Two small servomotors in a robot's forearm each drive a toothed belt, and each needs a mount that sets the belt's tension by moving the motor ±2 mm. The motor has a 40 mm square flange, a 30 mm pilot and four M3 screws on a 46 mm circle, and hangs through a window in the wall that reaches from 24 mm behind its axis to 35 mm ahead and 23 mm above and below; the milled wall round it accepts M4 threads. The belt leaves forward and down, at 12.5° on one side of the forearm and 10° on the other, pulls 100 N at peak from a 19 mm pulley, and must be taut when the mount is locked; 800 a year.

One plate serves both sides, because every hole goes right through and it can be used from either face. It is laser-cut from 4 mm S235, thick enough for the motor's M3 threads, tapped in a jig and zinc plated.

A 30.3 mm hole takes the pilot. Three slots for M4 screws give 4 mm of travel. They run straight forward, 10° to 12.5° off the belts, which loses under 3% of the movement and lets the sides share a part.

Two slots lie below the window. The third has to be ahead of it, where the belt passes. It sits 50 mm forward and 10 mm down, close to the middle line of either belt, so a key reaches its screw between the two runs while the belt is taut. The outline tapers toward that screw. Three M4 screws hold 100 N by friction with ease.

The model, in CadQuery:

```python
"""Wrist motor plate."""

import cadquery as cq

CLEAR = {4: 4.5}

# AC servomotor, 100 W, both of the forearm's belt motors
PILOT = 30
PCD = 46
SCREW = 3

MOTOR_PLATE_T = 4
TRAVEL = 4

WRIST_PLATE = [(-24, -46), (22, -46), (58, -19), (58, 9), (24, 24), (-24, 24)]
WRIST_PLATE_HOLES = [(-14, -39), (14, -39), (50, -10)]  # a key reaches the third screw between the runs of the taut belt

result = (
    cq.Workplane("XY")
    .polyline(WRIST_PLATE)
    .close()
    .extrude(MOTOR_PLATE_T)
    .edges("|Z")
    .fillet(6)
    .faces(">Z")
    .workplane(origin=(0, 0, 0))
    .pushPoints(WRIST_PLATE_HOLES)
    .slot2D(TRAVEL + CLEAR[4], CLEAR[4])
    .cutThruAll()
    .faces(">Z")
    .workplane(origin=(0, 0, 0))
    .hole(PILOT + 0.3)
    .faces(">Z")
    .workplane(origin=(0, 0, 0))
    .polarArray(PCD / 2, 45, 360, 4)
    .hole(SCREW)
)
```
